An emergency stop button with the standard 22.3 mm hole to IEC 60947-5-1 has to be held, sunk, in the rear header of a delivery robot, and must stand out visibly from its surroundings. A black panel with a 44 mm opening closes the header outside, its face 17 mm out from the part's, and the button's 40 mm red head stands just clear of it. Behind the header's skin, which has a 96 x 46 mm window, two steel lugs stand 48 mm apart with 3.4 mm holes 35 mm either side of the button's axis; M3 x 6 screws come through their 3 mm thickness from inside. The button's 29.5 mm collar rests on the part, and a hard slap presses it inwards with 200 N. One goes into each robot, 300 a year.

The part bridges two lugs and holds a button in its middle, so a flat steel plate is enough: 90 x 38 mm with 5 mm corners. It passes the skin's window with 3 mm to spare at each end and 4 mm above and below.

Slaps press it against the lugs, not against its screws. The span between them is 48 mm, and 15.7 mm of width remains beside the 22.3 mm hole. Taking 200 N at the middle, the moment is 2.4 N m, and 3 mm steel sees about 100 MPa. At 2 mm it would see 230 MPa, almost yield.

Three millimetres also takes the M3 threads directly, six turns each, so no nuts have to be held behind the header. The plate is laser-cut, tapped and painted yellow, but it fails as a background for the red button: it lies 17 mm behind the black panel's face, and seen straight on only a 2 mm gap round the head is left to show it. The background therefore has to be on the panel, and its designer is asked for a yellow ring stuck on round the opening, 44 mm inside and 60 mm outside. That shows 8 mm of yellow all round, and the ring passes over the 40 mm head, so it can go on last. Without it the button doesn't stand out as it must.

CAD program (CadQuery, mm):

```python
"""Stop plate."""

import cadquery as cq

STOP_PLATE = (90, 38, 3)
CAMERA_HOLES = 70
SIDES = (1, -1)


def both(x, y):
    return [(s * x, y) for s in SIDES]


result = (
    cq.Workplane("XY")
    .rect(*STOP_PLATE[:2])
    .extrude(STOP_PLATE[2])
    .edges("|Z")
    .fillet(5)
    # IEC 60947-5-1 hole for the stop button
    .cut(cq.Workplane("XY").circle(22.3 / 2).extrude(STOP_PLATE[2]))
    .cut(
        cq.Workplane("XY")
        .pushPoints(both(CAMERA_HOLES / 2, 0))
        .circle(3 / 2)
        .extrude(STOP_PLATE[2])
    )
)
```
